A motor pinion in a robot's forearm overhangs its gearhead, so its tip runs in a ball bearing of 35 mm outside diameter and 10 mm width. Your part carries this bearing in the cast aluminium housing and lets the fitter set the mesh.

The pinion has 17 teeth of module 1.5 and its wheel 87; their nominal centre distance is 78 mm. Machining errors shift this by up to 0.1 mm either way, and the fitter must still reach 0.06 mm of backlash, once, at assembly.

The housing has a bore of 41 mm, 10 mm deep, with a shoulder open to 30 mm. Its centre lies 0.15 mm beside the pinion's nominal axis, square to the line between the two gears. The wheel goes in after your part and overlaps the bore by 9 mm, 4 mm in front of it. The gearhead can shift 0.25 mm any way in its seat until it is screwed down, so it follows the tip. The teeth push with 2.3 kN at most, in either direction. Oil mist, up to about 80 °C. 400 a year.

The bearing has to move by a tenth of a millimetre and then stay put. An eccentric ring does that without screws. Its 35.02 mm bore lies 0.15 mm off the centre of its outside. The housing's bore is offset sideways by the same amount, so at the middle setting the pinion stands on its nominal axis, and turning the ring moves it up to 0.15 mm toward the wheel or away. That covers the 0.1 mm of error.

A drilled dot of 1.5 mm on the face marks the thick side, so the fitter can see the angle. The outside is 41.03 mm, a press fit of 0.03 mm in the 41 mm bore, which keeps the angle once it is set.

The ring can't be turned once it is pressed in, so the angle is found first. The fitter measures the distance from the wheel's axis to the housing's bore, and the teeth of both gears, and works out how far the pinion must move for 0.06 mm of backlash. That move over 0.15 mm is the sine of the angle from the middle setting: 42° for 0.1 mm. The dot turns away from the wheel to bring the pinion nearer.

The press fit also closes the ring's bore by about 0.02 mm. At 35 mm it would squeeze the bearing and take up most of its play, so the bore is finished to 35.02 mm and comes to 35 mm when the ring is pressed in.

The ring is 10 mm long, like the bearing, with a wall of about 3 mm. At 2.3 kN the bore bears 2,300 / (35 × 10) = 6.6 MPa, so aluminium 6061-T6 is enough, and it grows with the housing, so the press fit survives heat. It is turned, then bored off centre on the mill.

The part in build123d (millimetres):

```python
"""Tip bush."""

import math
from collections import namedtuple
from build123d import *

X, Y, Z = Vector(1, 0, 0), Vector(0, 1, 0), Vector(0, 0, 1)
PITCH = {3: 0.5, 4: 0.7, 5: 0.8, 6: 1, 8: 1.25, 10: 1.5, 12: 1.75, 16: 2, 20: 2.5}  # ISO 261, coarse
KEY_DEPTH = {3: (1.8, 1.4), 4: (2.5, 1.8), 5: (3, 2.3), 6: (3.5, 2.8)}  # DIN 6885: in the shaft, in the hub
DRILL_POINT = 140
PRESSURE_ANGLE = 20
LEAD_IN = 0.5
RING_LEAD, RING_LEAD_ANGLE = 1.5, 20  # ISO 3601-2: the cone by which an O-ring enters its bore
RING_FLARE = RING_LEAD * math.tan(math.radians(RING_LEAD_ANGLE))
PRESS = 0.03
Holes = namedtuple("Holes", "at out d depth kind through", defaults=("drill", False))  # drill, tap, ream, flat or sink
Seat = namedtuple("Seat", "at out d depth cored fit sealed", defaults=(0, False, False))  # a bore, opened from the cored diameter; sealed: an O-ring enters it
Pad = namedtuple("Pad", "at out d high inner", defaults=(0,))  # a round face, cleared to that height
Flat = namedtuple("Flat", "at out along length width high")  # an open face
Pocket = namedtuple("Pocket", "at out along circles depth")  # its outline runs round the circles
BackSeat = namedtuple("BackSeat", "at out d width lead flare")  # a seat behind a narrower bore; at: its open end, which has a lead-in; out: toward its shoulder
Lead = namedtuple("Lead", "at out d sealed", defaults=(False,))  # the lead-in of a bore that is cut from its other end
Groove = namedtuple("Groove", "at out d")  # in a face, for an O-ring of that mean diameter


def polar(radius, angle):
    return radius * math.cos(math.radians(angle)), radius * math.sin(math.radians(angle))


def tap_drill(d):
    return round(d - PITCH[d] + 0.01, 1)


def point(frame, *p):
    return (frame * Pos(*p)).position


def way(frame, *v):
    return point(frame, *v) - frame.position


def stand(at, z, x=None):
    """The place of a piece whose own z points along z."""
    return Plane(at, x_dir=x, z_dir=z).location


class Turned:
    """A round piece. Steps are (diameter, from, to) or single corners (diameter, at), measured along its axis in the link; drilled names the bores that stay as drilled; recesses are grooves in the bore."""

    def __init__(self, axis, outside, inside=(), grooves=(), edge=LEAD_IN, drilled=(), recesses=()):
        self.start, self.edge, self.drilled = outside[0][1], edge, drilled
        self.outside, self.inside = ([(step[0], z - self.start) for step in steps for z in step[1:]] for steps in (outside, inside))
        self.grooves, self.recesses = ([(d, a - self.start, b - self.start) for d, a, b in cuts] for cuts in (grooves, recesses))
        self.length = self.outside[-1][1]
        self.place = axis * Pos(0, 0, self.start)

    def corners(self):
        """The half section as (radius, z), with a lead-in chamfer on each square outer corner."""
        bore = self.inside or [(0, 0), (0, self.length)]
        loop = [Vector(d / 2, z) for d, z in self.outside + bore[::-1]]
        loop = [p for p, q in zip(loop, loop[1:] + loop[:1]) if (p - q).length > 1e-6]
        out = []
        for before, here, after in zip(loop[-1:] + loop, loop, loop[1:] + loop[:1]):
            a, b = here - before, after - here
            size = min(self.edge, 0.4 * a.length, 0.4 * b.length)
            square = a.normalized().cross(b.normalized()).Z > 0.999 and here.X > 0 and size > 0.1 and 2 * here.X not in self.drilled
            out += [here - a.normalized() * size, here + b.normalized() * size] if square else [here]
        return [(p.X, p.Y) for p in out]

    def section(self):
        with BuildSketch(Plane.XZ) as half:
            Polygon(*self.corners(), align=None)
            for d, a, b in self.grooves:
                with Locations((d / 2, a)):
                    Rectangle(d, b - a, align=Align.MIN, mode=Mode.SUBTRACT)
            for d, a, b in self.recesses:
                with Locations((0, a)):
                    Rectangle(d / 2, b - a, align=Align.MIN, mode=Mode.SUBTRACT)
        return half.sketch

    def own(self, features):
        return within(self.place, features)


def within(place, features):
    """Features given in a link, as a piece at that place sees them."""
    back = place.inverse()
    seen = [f._replace(at=[point(back, p) for p in f.at] if isinstance(f.at, list) else point(back, f.at), out=way(back, f.out)) for f in features]
    return [f._replace(along=way(back, f.along)) if "along" in f._fields else f for f in seen]


class Spur(namedtuple("Spur", "module teeth start end backlash")):
    """The backlash is the pair's, and half of it comes off each gear's teeth."""

    @property
    def span(self):
        return self.start, self.end

    @property
    def tip(self):
        return self.module * (self.teeth + 2)

    def centres(self, other):
        return self.module * (self.teeth + other.teeth) / 2

    def meshing(self, wheel, bearing, turned=0.0):
        """How far this gear is turned to mesh with a wheel from which it lies at that bearing."""
        return bearing + 180 + (180 + (bearing - turned) * wheel.teeth) / self.teeth


def half_tooth(teeth, radius, thinner):
    """Half the angle that an involute tooth fills at a radius; radius and thinning are given in modules."""
    pressure = math.radians(PRESSURE_ANGLE)
    local = math.acos(min(1, teeth / 2 * math.cos(pressure) / radius))
    return (math.pi / 2 - thinner) / teeth + math.tan(pressure) - pressure - math.tan(local) + local


class Key(namedtuple("Key", "shaft width length middle")):
    """DIN 6885 A, on the +x side of its shaft."""

    def seat(self, piece):
        reach = (self.length - self.width) / 2
        return [Pocket((self.shaft / 2, 0, self.middle - piece.start), X, Z, [(-reach, 0, self.width / 2), (reach, 0, self.width / 2)], KEY_DEPTH[self.width][0])]

    def place(self, piece):
        return piece.place * stand((self.shaft / 2 - KEY_DEPTH[self.width][0], 0, self.middle - piece.start), X, Z)

    @property
    def reach(self):
        return self.shaft / 2 + KEY_DEPTH[self.width][1]


def tangents(circles):
    """The straight stretches of an outline that runs anticlockwise round circles."""
    lines = []
    for (x0, y0, r0), (x1, y1, r1) in zip(circles, circles[1:] + circles[:1]):
        angle = math.atan2(y1 - y0, x1 - x0) - math.acos((r0 - r1) / math.hypot(x1 - x0, y1 - y0))
        normal = Vector(math.cos(angle), math.sin(angle))
        lines.append((Vector(x0, y0) + normal * r0, Vector(x1, y1) + normal * r1))
    return lines


FOREARM_LENGTH = 795
UPRIGHT = Location()
ALONG = Plane.YZ.location
Bearing = namedtuple("Bearing", "bore outside width")
B6003 = Bearing(17, 35, 10)
CORD_DEPTH = 1.2
CORD_WIDTH = 2
DRIVE_BACKLASH = 0.06
WRIST_BACKLASH = 0.08  # on fixed, dowelled centres: takes 0.11 of error
ROLL_TEETH, ROLL_PINION_TEETH = Spur(1.5, 87, 148, 166, DRIVE_BACKLASH), Spur(1.5, 17, 147, 167, DRIVE_BACKLASH)
SUN_TEETH, WRIST_TEETH = Spur(1, 28, 625, 635, WRIST_BACKLASH), Spur(1, 52, -170, -160, WRIST_BACKLASH)
INNER_SUN_TEETH = SUN_TEETH._replace(start=638, end=648)
CASE_BACK = 85
Drive = namedtuple("Drive", "centre axis motor shaft")


def wrist_drive(pinion, wheel, bearing, turned, sockets):
    centre = polar(pinion.centres(wheel), bearing)
    axis = ALONG * Pos(*centre) * Rot(0, 0, pinion.meshing(wheel, bearing, turned))
    return Drive(centre, axis, stand((CASE_BACK, *centre), -X, sockets.cross(-X)), stand((CASE_BACK, *centre), -X, way(axis, X)))


DRIVE_4 = wrist_drive(ROLL_PINION_TEETH, ROLL_TEETH, -12, 0, -Y)
TIP_BEARING_X = 170  # the roll pinion's tip runs in the barrel
TIP_SEAT, TIP_THROW, TIP_ENDS = 41, 0.15, (TIP_BEARING_X, TIP_BEARING_X + B6003.width)  # an eccentric bush, pressed in at the angle that gives the backlash; the gearhead follows it
TIP_CLOSING = 0.02  # the press fit closes the bush's bore by this much, so it is bored larger
TIP_OFFSET = Vector(DRIVE_4.centre).normalized().rotate(Axis.Z, 90)
TIP_AXIS = ALONG * Pos(Vector(DRIVE_4.centre) + TIP_OFFSET * TIP_THROW)
TIP_BUSH = Turned(TIP_AXIS, [(TIP_SEAT + PRESS, *TIP_ENDS)], [(B6003.outside - 2, *TIP_ENDS)], edge=0.3)
TIP_BUSH_CUTS = TIP_BUSH.own([Seat((TIP_BEARING_X, *DRIVE_4.centre), -X, B6003.outside + TIP_CLOSING, B6003.width + 0.5, B6003.outside - 2, True),
                              Holes([point(TIP_AXIS, TIP_OFFSET * 18.8 + Z * TIP_BEARING_X)], -X, 1.5, 1)])  # the dot marks its thick side
WHEEL_END = INNER_SUN_TEETH.end - FOREARM_LENGTH
PINION_KEY = Key(14, 5, 18, 158)
WRIST_WHEEL = Turned(UPRIGHT, [(WRIST_TEETH.tip, *WRIST_TEETH.span), (28, WRIST_TEETH.end, WHEEL_END)], [(PINION_KEY.shaft - PRESS, WRIST_TEETH.start, WHEEL_END)], edge=0.3)


def outline(circles, plane=Plane.XY):
    """A sketch that runs round circles (x, y, radius)."""
    with BuildSketch(plane) as sketch:
        if len(circles) == 1:
            with Locations(circles[0][:2]):
                Circle(circles[0][2])
        else:
            lines = tangents(circles)
            with BuildLine():
                for (a, b), (c, _) in zip(lines, lines[1:] + lines[:1]):
                    Line(a, b)
                    TangentArc(b, c, tangent=b - a)
            make_face()
    return sketch.sketch


def polygon(corners, plane=Plane.XY):
    with BuildSketch(plane) as sketch:
        with BuildLine():
            Polyline(*[c[:2] for c in corners], close=True)
        make_face()
        for x, y, radius in (c for c in corners if len(c) > 2 and c[2]):
            fillet(sketch.vertices().sort_by_distance((x, y, 0))[0], radius)
    return sketch.sketch


def spun(corners, place=UPRIGHT, angle=360):
    """A solid of revolution through corners (radius, z, fillet)."""
    return place * Solid.revolve(polygon(corners, Plane.XZ).face(), angle, Axis.Z)


def drilled(holes):
    """The drill that goes first, and the depth of its full diameter."""
    if holes.kind == "tap":
        return tap_drill(holes.d), holes.depth + 2 * PITCH[holes.d]
    return (holes.d - 0.2, holes.depth + 1) if holes.kind == "ream" else (holes.d, holes.depth)


def hole_section(holes):
    """Half a hole, as (radius, z) under its mouth."""
    r, (drill, deep) = holes.d / 2, drilled(holes)
    if holes.kind == "sink":
        return [(0, 0), (r, 0), (0, -r)]
    mouth = [(0, 0), (r, 0), (r, -holes.depth)]
    if holes.through or holes.kind == "flat":
        return mouth + [(0, -holes.depth)]
    pilot = [(drill / 2, -holes.depth), (drill / 2, -deep)] if drill < holes.d else []
    return mouth + pilot + [(0, -deep - drill / 2 / math.tan(math.radians(DRILL_POINT / 2)))]


def cutters(feature):
    """What a feature takes away."""
    if isinstance(feature, Holes):
        hole = spun(hole_section(feature))
        return [stand(p, feature.out) * hole for p in feature.at]
    plane = Plane(feature.at, x_dir=feature.along if "along" in feature._fields else None, z_dir=feature.out)
    if isinstance(feature, (Seat, Lead)):
        r, (flare, lead) = feature.d / 2, (RING_FLARE, RING_LEAD) if feature.sealed else (LEAD_IN * 0.6,) * 2
        mouth = [(r + flare, 0), (r, -lead)] if isinstance(feature, Lead) or feature.fit else [(r, 0)]
        floor = [(r, -feature.depth), (0, -feature.depth)] if isinstance(feature, Seat) else [(0, -lead)]
        return [spun([(0, 0), *mouth, *floor], plane.location)]
    if isinstance(feature, BackSeat):
        r = feature.d / 2
        return [spun([(0, 0), (r + feature.flare, 0), (r, feature.lead), (r, feature.width), (0, feature.width)], plane.location)]
    if isinstance(feature, Groove):
        return [plane * ring(feature.d - CORD_WIDTH, feature.d + CORD_WIDTH, -CORD_DEPTH, 0)]
    if isinstance(feature, Pocket):
        return [Solid.extrude(outline(feature.circles, plane).face(), -feature.out * feature.depth)]
    if isinstance(feature, Flat):
        return [plane * Pos(-feature.length / 2, -feature.width / 2) * Solid.make_box(feature.length, feature.width, feature.high)]
    return [Solid.make_cylinder(feature.d / 2, feature.high if isinstance(feature, Pad) else feature.width, plane)]


def machine(*lists):
    """Cuts faces, seats and holes from the piece that is being built."""
    for features in lists:
        add([solid for feature in features for solid in cutters(feature)], mode=Mode.SUBTRACT)


def tooth_gaps(teeth, piece):
    """The ring of gaps that the hob leaves, from the start of the teeth to their end."""
    m, count = teeth.module, teeth.teeth
    root, top = count / 2 - 1.25, count / 2 + 1.1
    foot = max(root, count / 2 * math.cos(math.radians(PRESSURE_ANGLE)))
    arcs, edges = (foot, count / 2, top) if count < 60 else (foot, top), []
    for k in range(count):
        at = lambda radius, hand, k=k: Vector(polar(m * radius, 360 * k / count + hand * math.degrees(half_tooth(count, radius, teeth.backlash / 2 / m))))
        for hand in (-1, 1):
            edges += [Edge.make_three_point_arc(*[at(radius, hand) for radius in (a, (a + b) / 2, b)]) for a, b in zip(arcs, arcs[1:])]
            edges += [Edge.make_line(at(root, hand), at(foot, hand))] if foot > root else []
        edges += [Edge.make_line(at(top, -1), at(top, 1)), Edge.make_line(at(root, 1), at(root, -1, k + 1))]
    gaps = Face(Wire.make_circle(teeth.tip / 2 + m), [Wire(edges)])
    return Solid.extrude(Pos(0, 0, teeth.start - piece.start) * gaps, Z * (teeth.end - teeth.start))


def keyway(key, piece):
    return Pos(0, -key.width / 2, 0) * Solid.make_box(key.reach, key.width, piece.length)


def round_piece(piece, *cuts, teeth=None, key=None):
    """A turned blank with its hobbed teeth, its broached keyway and the holes and seats that follow."""
    with BuildPart() as part:
        revolve(piece.section(), Axis.Z)
        if teeth:
            add(tooth_gaps(teeth, piece), mode=Mode.SUBTRACT)
        if key:
            add(keyway(key, piece), mode=Mode.SUBTRACT)
        machine(*cuts)
    return part.part


def make_wrist_wheel():
    return round_piece(WRIST_WHEEL, teeth=WRIST_TEETH, key=PINION_KEY)


def ring(bore, outside, start, end):
    return spun([(bore / 2, start), (outside / 2, start), (outside / 2, end), (bore / 2, end)])


wheel = make_wrist_wheel()

result = round_piece(TIP_BUSH, TIP_BUSH_CUTS)
```
